Two circuit boards, each about 36 mm square, may be stacked closely in a racing quadcopter. Design the insulating layer that keeps the solder joints along the edges of one from touching the other when a crash bends them.

The boards sit on four M3 studs at the corners of a 30.5 mm square, and the layer shares these studs. It may use up to 1.2 mm of their length. When only one board is fitted, the layer simply lies on top of it under the nuts. It carries no load apart from the light clamp of nylon nuts. Stay within 38 mm square so that the wiring at the sides is free. 3,000 are needed a year.

An insulator that owners will move about should be thin, tough and cheap: 0.8 mm PET sheet, die-cut in one stroke. It leaves 0.4 mm of the available stud length unused.

I make the leaf 37 mm square so that it covers most of the board, including the ground between the studs. A 34 mm leaf stops 1 mm short of each edge of a 36 mm board, and the outer ends of the solder joints there can still touch. At 37 mm it reaches 0.5 mm past each edge and stays within the 38 mm allowed. The four stud holes lie inside the square, with 1.55 mm of sheet between each hole and the nearest edges, so the leaf needs no ears. The holes are 3.4 mm, so the leaf drops over all four M3 studs without being forced. The corners have 2 mm radii, so that no sharp point catches the wiring.

The middle has a 14 x 19 mm opening with 2 mm corners. That leaves a frame 11.5 mm wide at the sides and 9 mm at the ends, where the solder joints are; the middle of the boards stays uninsulated.

CAD program (build123d, mm):

```python
"""Shield. Sold on the studs, under the nuts; the buyer puts it between two boards of the stack."""

from build123d import *

STACK = 30.5  # flight controller pattern 30.5 x 30.5, M3
LEAF_T = 0.8
LEAF_HOLE_D = 3.4
LEAF_CORNER_R = 2
SHIELD_W = 37  # 0.5 past each edge of a 36 board
SHIELD_OPENING = (14, 19, 2)  # width, length, corner radius


def leaf(width):
    """A square leaf with a hole for each stack stud."""
    with BuildSketch(mode=Mode.PRIVATE) as outline:
        Rectangle(width, width)
        fillet(outline.vertices(), LEAF_CORNER_R)
        with GridLocations(STACK, STACK, 2, 2):
            Circle(LEAF_HOLE_D / 2, mode=Mode.SUBTRACT)
    return outline.sketch


with BuildPart() as shield:
    with BuildSketch():
        add(leaf(SHIELD_W))
        RectangleRounded(*SHIELD_OPENING, mode=Mode.SUBTRACT)
    extrude(amount=LEAF_T)

result = shield.part
```
